- Both wings of a 3 m unmanned aircraft slide onto this member, which carries their bending through the pod.
- Datum: the point where the two wing axes meet; distances run outboard along each axis.
- Each wing axis rises 5° from level.
- Pod plates have 25.25 mm holes at about 77 mm. An inner plate at 73 mm has a keyway for a 4 x 40 mm cross pin, lying fore and aft.
- Each wing has a sleeve of 25.2 mm bore, from about 173 to 455 mm.
- A vertical M5 bolt crosses each wing's sleeve at 427.5 mm. A block in the wing guides it.
- Limit load: 162 N m of upward bending at the pod plates, without permanent set.
- Wings are fitted and removed at every site. Dry, dusty conditions.
- 50 a year.

The sleeves fix the outside at 25 mm, which leaves wall, material and the way to make the angle. A straight tube with a welded or bolted knee would put a joint where bending is highest. One bent tube has none.

With a 2 mm wall the section modulus is 770 mm³, so 162 N m gives 210 MPa. 6061-T6 yields at about 240, so the margin is thin and the piece needs a proof load. The bend radius is 400 mm. It stretches the outer fibre by only 12.5 / 400 = 3.1%, and ends 35 mm from the middle, well inside the pod plates.

Each leg is 450 mm, nearly the full depth of the sleeve. The 4.1 mm pin holes run fore and aft, through the neutral axis, where they cost almost no strength. The vertical bolt holes are 5.8 mm, so the tube doesn't fight the block that guides the bolt. A 1 mm chamfer on each end finds the sleeve.

CAD program (CadQuery, mm):

```python
"""Wing joiner. One tube for both wings, bent to the dihedral; the origin is where its two axes meet."""

import math
import cadquery as cq

PLY = 4
RIB_T = 3
ROOT_PLATE_X = 78
DIHEDRAL = 5
RIB_X = [176, 300, 440, 585, 730, 876.5, 1030, 1170, 1302.5, 1476.5]
JOINER_Z = 12
JOINER_D = 25
JOINER_WALL = 2
JOINER_HALF = 450
JOINER_R = 400
JOINER_PIN = (4, 40)
JOINER_LEAD = 1
JOINER_HOLE = 5.8
BOLT_BLOCK = (20, 34, 42)
BOLT_X = RIB_X[2] - (RIB_T + BOLT_BLOCK[0]) / 2


def sin(a):
    return math.sin(math.radians(a))


def cos(a):
    return math.cos(math.radians(a))


JOINER_TANGENT = JOINER_R * sin(DIHEDRAL) / cos(DIHEDRAL)
JOINER_BOLT, JOINER_KEY = (x - JOINER_Z * sin(DIHEDRAL) / cos(DIHEDRAL) for x in (BOLT_X, ROOT_PLATE_X - PLY))

end, turn, bolt, key = (
    (run * cos(DIHEDRAL), run * sin(DIHEDRAL)) for run in (JOINER_HALF, JOINER_TANGENT, JOINER_BOLT, JOINER_KEY)
)

axis = (
    cq.Workplane("XZ")
    .moveTo(*end)
    .lineTo(*turn)
    .threePointArc((0, JOINER_R / cos(DIHEDRAL) - JOINER_R), (-turn[0], turn[1]))
    .lineTo(-end[0], end[1])
)
joiner = (
    cq.Workplane(cq.Plane(origin=(end[0], 0, end[1]), xDir=(0, 1, 0), normal=(end[0], 0, end[1])))
    .circle(JOINER_D / 2)
    .circle(JOINER_D / 2 - JOINER_WALL)
    .sweep(axis)
)
rims = [edge for face in joiner.faces("%PLANE").vals() for edge in face.outerWire().Edges()]
joiner = joiner.newObject(rims).chamfer(JOINER_LEAD)

bolt_hole = (
    cq.Workplane(
        cq.Plane(
            origin=(bolt[0], 0, bolt[1]),
            xDir=(cos(DIHEDRAL), 0, sin(DIHEDRAL)),
            normal=(-sin(DIHEDRAL), 0, cos(DIHEDRAL)),
        )
    )
    .circle(JOINER_HOLE / 2)
    .extrude(JOINER_D, both=True)
)
key_holes = (
    cq.Workplane("XZ")
    .pushPoints([key, (-key[0], key[1])])
    .circle((JOINER_PIN[0] + 0.1) / 2)
    .extrude(JOINER_D, both=True)
)

result = joiner.cut(bolt_hole).cut(bolt_hole.mirror("YZ")).cut(key_holes)
```
